Behind the shin, an exoskeleton's cuff has a metal shell with a glued-on plate inside, and a soft pad over both; this part fills the step round the plate so that the patient, pressing with up to 920 N, feels no edge. The shell's back is 56 high and 130 wide inside, flat over the middle 44 and then curving forward with a radius of 43; the plate, centred on it, is 42 wide, 40 high and 6 thick, with corners of 8. Patients sweat, the pad comes off for washing, and 120 are needed a year.

The part has to be 6 thick at the plate and almost nothing at its ends, on a curved back. Such a wedge cannot be cut from sheet, so it is printed in PA12 powder and glued into the shell.

The outer face follows the shell: flat over 44, then a radius of 43. The inner face lies level with the plate and turns with a radius of 37. The two curves run together toward the sides, so the thickness fades without a step.

I cut the ends off 23 forward of the inside of the shell's back, where a little under 1 mm is left. Running on to a feather edge would leave a rim that chips.

The window for the plate has 0.3 of play all round. Over the full height of 56 and a width of about 120, the load is 920 / (120 x 56) = 0.14 MPa, which is no strain on the nylon.

The part in build123d (millimetres):

```python
"""Shin cuff liner. Y = 0 is the outside of the shell's back, 3 behind the face that the liner is glued to; the leg lies toward -Y."""

import math
from collections import namedtuple
from build123d import *

RIVET_PAIR = (-6, 6)
Cuff = namedtuple("Cuff", "half depth rivets", defaults=[[y - 2 for y in RIVET_PAIR]])  # the straps' rivets count from half its depth
SHIN_CUFF = Cuff(68, 138)
SHELL_T = 3
CUFF_FLAT = 22
CUFF_BACK_H = 56
CUFF_PLATE_W = 42
CUFF_PLATE_H = 40
CUFF_PLATE_T = 6


def block(x0, x1, y0, y1, z0, z1, mode=Mode.ADD):
    with Locations(((x0 + x1) / 2, (y0 + y1) / 2, (z0 + z1) / 2)):
        Box(abs(x1 - x0), abs(y1 - y0), abs(z1 - z0), mode=mode)


def rounded_corner(before, corner, after, radius):
    """Start, middle and end of the arc that rounds a corner."""
    p = Vector(corner[:2])
    a, b = (Vector(before[:2]) - p).normalized(), (Vector(after[:2]) - p).normalized()
    half = math.radians(a.get_angle(b)) / 2
    return p + a * radius / math.tan(half), p + (a + b).normalized() * (radius / math.sin(half) - radius), p + b * radius / math.tan(half)


def outline(corners):
    """A face from its corners, each (x, y) or (x, y, radius)."""
    arcs = [rounded_corner(corners[k - 1], c, corners[(k + 1) % len(corners)], c[2]) if len(c) > 2 else (Vector(c),) for k, c in enumerate(corners)]
    edges = []
    for arc, following in zip(arcs, arcs[1:] + arcs[:1]):
        if len(arc) > 1:
            edges.append(Edge.make_three_point_arc(*arc))
        if (following[0] - arc[-1]).length > 1e-6:
            edges.append(Edge.make_line(arc[-1], following[0]))
    return Face(Wire(edges))


def oblong(x0, x1, y0, y1, radius):
    return [(x0, y0, radius), (x1, y0, radius), (x1, y1, radius), (x0, y1, radius)]


def about_y(corners):
    return corners + [(-c[0], *c[1:]) for c in reversed(corners)]


def prism(corners, z0, z1, plane=Plane.XY, mode=Mode.ADD):
    extrude(plane.offset(z0) * outline(corners), amount=z1 - z0, dir=plane.z_dir, mode=mode)


def pocket(corners, z0, z1, plane=Plane.XY):
    prism(corners, z0, z1, plane, Mode.SUBTRACT)


def cuff_plate_outline(more):
    return oblong(-CUFF_PLATE_W / 2 - more, CUFF_PLATE_W / 2 + more, -CUFF_PLATE_H / 2 - more, CUFF_PLATE_H / 2 + more, 8 + more)


cuff = SHIN_CUFF

x, r = cuff.half - SHELL_T, cuff.half - CUFF_FLAT - SHELL_T
with BuildPart() as liner:
    for depth, mode in ((0, Mode.ADD), (CUFF_PLATE_T, Mode.SUBTRACT)):
        prism(about_y([(x, -cuff.depth), (x, -SHELL_T - depth, r - depth)]), -CUFF_BACK_H / 2, CUFF_BACK_H / 2, mode=mode)
    block(-x, x, -26, 0, -CUFF_BACK_H, CUFF_BACK_H, Mode.INTERSECT)
    pocket(cuff_plate_outline(0.3), 0, 2 * CUFF_PLATE_T, Plane.XZ)

result = liner.part
```
